Behind a unit's sheet-metal cover sits a proximity switch with a small lamp, which the user slides along a rail. The lamp must be visible from outside wherever the switch stands.

- Cover: 2 mm aluminium with a lens-shaped opening, 45.5 mm long and 7.3 mm wide, with round tips of 1.3 mm radius.
- The piece closes this opening, goes in from behind and stays in for good.
- Outside it may stand up to 1 mm proud, without a sharp edge.
- Behind the cover 10 mm are free.
- It must survive a knock from a tool. No load otherwise.
- 600 a year, with little money for tooling.

A flat pane behind the sheet would leave a 2 mm deep trough that collects dirt. This window fills the opening instead, with 0.25 mm of play all round, and its crowned face stands 0.4 mm proud. The crown curves only across the width, so by itself it would end at both tips in a square edge 0.4 mm above the sheet. The front edge is therefore rounded all round with a 0.4 mm radius, which runs out level with the sheet at the tips and below it along the sides.

A rim 1 mm thick reaches 1.5 mm under the sheet on all sides. It gives the adhesive a face that nobody sees and keeps the window from being pushed out forwards.

Solid, the piece would be more than 3 mm thick and would sink as it cools. It is hollowed from behind, so the front is 1.2 to 1.4 mm thick and the side walls are 0.75 mm. The inner corners have 0.25 mm radii.

Polycarbonate takes knocks and passes the lamp's light. The shape has no undercut, so a plain two-part mould is enough. It parts at the back of the rim. Walls parallel to its draw would scuff and stick, so all of them lean by 1 degree, outside, in the hollow and on the rim. Toward the front this adds less than 0.04 mm to the play over the sheet's 2 mm. The side walls keep their thickness, because both their faces lean the same way. The gate sits at the end of the rim, where its mark is hidden.

The model, in CadQuery:

```python
"""Cover window. Lets the lamp of a proximity switch shine through the cover."""

from math import asin, cos, sin
import cadquery as cq

COVER_T = 2
LENS_L = 45.5
LENS_W = 7.3
LENS_TIP_R = 1.3
LENS_CROWN = 0.5
LENS_EDGE_R = 0.4  # all round the front edge, as much as the tips stand proud
LENS_DRAFT = 0.0175  # 1 degree: the walls lean in by so much per mm toward the front
LENS_RIM, LENS_RIM_T, LENS_HOLLOW, LENS_ROOT_R, LENS_PLAY = 1.5, 1, 1, 0.25, 0.25


def lens_outline(plane, grow=0.0):
    """Two long arcs and two round tips, along Y."""
    tip_r, tip_y, half = LENS_TIP_R + grow, LENS_L / 2 - LENS_TIP_R, LENS_W / 2 + grow
    rise = half - tip_r
    lean = asin(2 * rise * tip_y / (tip_y**2 + rise**2))
    x, y = tip_r * cos(lean), tip_y + tip_r * sin(lean)
    return (
        plane.moveTo(x, -y)
        .threePointArc((half, 0), (x, y))
        .threePointArc((0, tip_y + tip_r), (-x, y))
        .threePointArc((-half, 0), (-x, -y))
        .threePointArc((0, -tip_y - tip_r), (x, -y))
        .close()
    )


def drafted(grow, low, high, edge_r=0.0):
    """The lens as a solid between two heights, with the mould's draft. It has its nominal size at the back of the sheet."""
    back = lens_outline(cq.Workplane("XY", origin=(0, 0, low)), grow - LENS_DRAFT * low)
    front = lens_outline(back.workplane(offset=high - low), grow - LENS_DRAFT * high)
    body = front.loft()
    if edge_r:
        body = body.edges(">Z").fillet(edge_r)
    return body


crown = (
    cq.Workplane("XZ")
    .moveTo(-LENS_W / 2, COVER_T)
    .threePointArc((0, COVER_T + LENS_CROWN - 0.1), (LENS_W / 2, COVER_T))
    .lineTo(LENS_W / 2, 0)
    .lineTo(-LENS_W / 2, 0)
    .close()
    .extrude(LENS_L, both=True)
)
window = drafted(-LENS_PLAY, 0, COVER_T + LENS_CROWN).intersect(crown)
# No sharp edge outside, at the tips above all
window = window.faces(">Z").edges().fillet(LENS_EDGE_R)

window = window.union(drafted(LENS_RIM, -LENS_RIM_T, 0))
root = window.faces("|Z").faces(">Z").val().innerWires()[0]
window = window.newObject(root.Edges()).fillet(LENS_ROOT_R)

# Hollow from behind, so that its wall is even
window = window.cut(drafted(-LENS_HOLLOW, -COVER_T, COVER_T - LENS_HOLLOW, LENS_ROOT_R))

result = window
```
